A cart's drive wheel turns on a fixed 70 mm axle. On its inner side, something must keep the wheel's bearing at its distance from the frame.

Datum: the outer face of that bearing.

- With the wheel central, the frame's plate is 92 mm away. It has a 72 mm hole round the axle. Welding scatters, so the wheel needs about 0.75 mm of float to this side.
- Only the bearing's inner ring, 70 to 84 mm in diameter, may be touched.
- The bearing sits 12 mm deep in a bore of 124.96 mm. From 8 mm outward, a gear ring with an 84 mm bore is fitted later. It turns with the wheel.
- The bearing's own seal needs shelter from grit and gear grease.
- Before the axle is pushed in, the part must stay roughly in line.
- Side thrust is up to 23 kN. 120 a year.

The part is a sleeve with a thin flange, turned from C45 tube. Its length is 92 − 0.75 = 91.25 mm.

The 82 mm outside presses only on the inner ring, and passes the turning gear ring with 1 mm to spare all round. The bore is 70.5 mm, an easy fit on the axle. At the chamfered end 1,150 mm² remain, so 23 kN makes 20 MPa.

The flange does two jobs. At 124 mm in diameter it leaves a gap of about 0.5 mm in the bearing's bore, which keeps coarse dirt and grease off the seal without rubbing. The same small gap holds the sleeve in line until the axle comes through. It stands 2.5 mm off the bearing and is 4 mm thick, so it ends 1.5 mm short of the gear ring, which then traps it. The part is blackened and oiled.

CAD program (FreeCAD, mm):

```python
"""Long spacer."""

import FreeCAD as App
import Part
from FreeCAD import Vector

PLATE = 10
WEB_X = 520  # inner face of the inner web
WHEEL_X = 730
BEARING_OD = 125
ROLLER_BEARING_W = 38
CUP_SEAT = 70  # from the wheel's middle
RING_BACK = CUP_SEAT + ROLLER_BEARING_W
END_PLAY = 0.75  # each side: the wheels float between their plates, whatever the welding leaves
LONG_SPACER = WHEEL_X - WEB_X - PLATE - RING_BACK - END_PLAY
SPACER_BORE, SPACER_D = 70.5, 82
SHIELD_D, SHIELD_T, SHIELD_GAP = BEARING_OD - 1, 4, 2.5  # shields the bearing's seal, and centres the spacer until the axle is in


def rims(part, diameter):
    """The circular edges of that diameter, from the lowest up."""
    edges = [e for e in part.Edges if isinstance(e.Curve, Part.Circle) and abs(2 * e.Curve.Radius - diameter) < 1e-3]
    return sorted(edges, key=lambda e: e.CenterOfMass.z)


length = LONG_SPACER

sleeve = Part.makeCylinder(SPACER_D / 2, length)
shield = Part.makeCylinder(SHIELD_D / 2, SHIELD_T, Vector(0, 0, SHIELD_GAP))
sleeve = sleeve.fuse(shield).removeSplitter()
sleeve = sleeve.cut(Part.makeCylinder(SPACER_BORE / 2, length + 2, Vector(0, 0, -1)))
sleeve = sleeve.makeChamfer(1, rims(sleeve, SPACER_BORE) + rims(sleeve, SHIELD_D))

result = sleeve
Part.show(result)
```
